The tops of two lift-mast uprights have to be tied together, but a ram head, chains and a wire guard occupy the space between and just behind them. The tie therefore runs further back. This part connects one upright to one end of the tie.

Take the upright's front face and its top as datums.

- Upright: flat outer side, 100 mm deep.
- Tie: rectangular tube, 50 mm deep and 80 mm high. Its front is 121.5 mm back, its underside 90 mm below the top. Its end is flush with the upright's outer side.
- Keep everything outside the plane of that outer side, and below the upright's top.

With the load shifted fully sideways, the upright pushes outward with about 3 kN, which acts in the middle of its depth. Two per machine, 200 a year.

Since the upright's side and the tie's end lie in one plane, a flat plate can lap both. I laser-cut it from 10 mm S235 and weld it on; no fold is needed.

On the upright, the plate starts 8 mm behind the front edge, and its foot ends 8 mm short of the rear one, which leaves ledges for the fillet. It stands 5 mm proud of the tie's end above, below and behind for the same reason. Its top ends 5 mm below the top of the upright.

The side push bends the plate across the 21.5 mm gap between upright and tie, and most at the tie's front, 71.5 mm behind the middle of the upright: 3 kN × 71.5 mm = 215 N·m. The plate is 90 mm high there, which gives 143 MPa. S235 yields at 235 MPa, so 10 mm is strong enough. The outer corners are rounded by 4 to 12 mm. A 16 mm hole opens into the tie.

The part in FreeCAD (millimetres):

```python
"""Mast ear. x runs back from the upright's front face, y up from the tie's underside, which lies 90 mm below the upright's top.
TIE_Z and the second value of EAR_HOLE are heights above the ground."""

import math
import FreeCAD as App
import Part
from FreeCAD import Vector

MAST_DEPTH = 100
MID_BAR_T = 15
GUARD_T = 6.5
GUARD_Y = MAST_DEPTH + MID_BAR_T
TIE_D = 50
TIE_H = 80
TIE_Z = 1990
TIE_Y = GUARD_Y + GUARD_T
EAR_T, EAR_HOLE = 10, (145, 2045)


def outline(*corners):
    """A face inside corners (x, y, radius)."""
    ends = []
    for before, corner, after in zip(corners[-1:] + corners[:-1], corners, corners[1:] + corners[:1]):
        at = Vector(corner[0], corner[1], 0)
        back = (Vector(before[0], before[1], 0) - at).normalize()
        on = (Vector(after[0], after[1], 0) - at).normalize()
        radius = corner[2]
        half = back.getAngle(on) / 2
        reach = radius / math.tan(half)
        middle = at + (back + on).normalize() * (radius / math.sin(half) - radius)
        ends.append((at + back * reach, middle, at + on * reach))
    edges = []
    for a, b in zip(ends, ends[1:] + ends[:1]):
        edges.append(Part.Arc(*a).toShape())
        edges.append(Part.LineSegment(a[2], b[0]).toShape())
    return Part.Face(Part.Wire(edges))


back = TIE_Y + TIE_D + 5
ear = outline((8, -35, 12), (92, -35, 12), (112, -5, 6), (back, -5, 4), (back, TIE_H + 5, 4), (TIE_Y - 5, TIE_H + 5, 4), (108, 68, 6), (8, 68, 6)).extrude(Vector(0, 0, EAR_T))
hole = Part.makeCylinder(16 / 2, EAR_T + 2, Vector(EAR_HOLE[0], EAR_HOLE[1] - TIE_Z, -1))

result = ear.cut(hole)
Part.show(result)
```
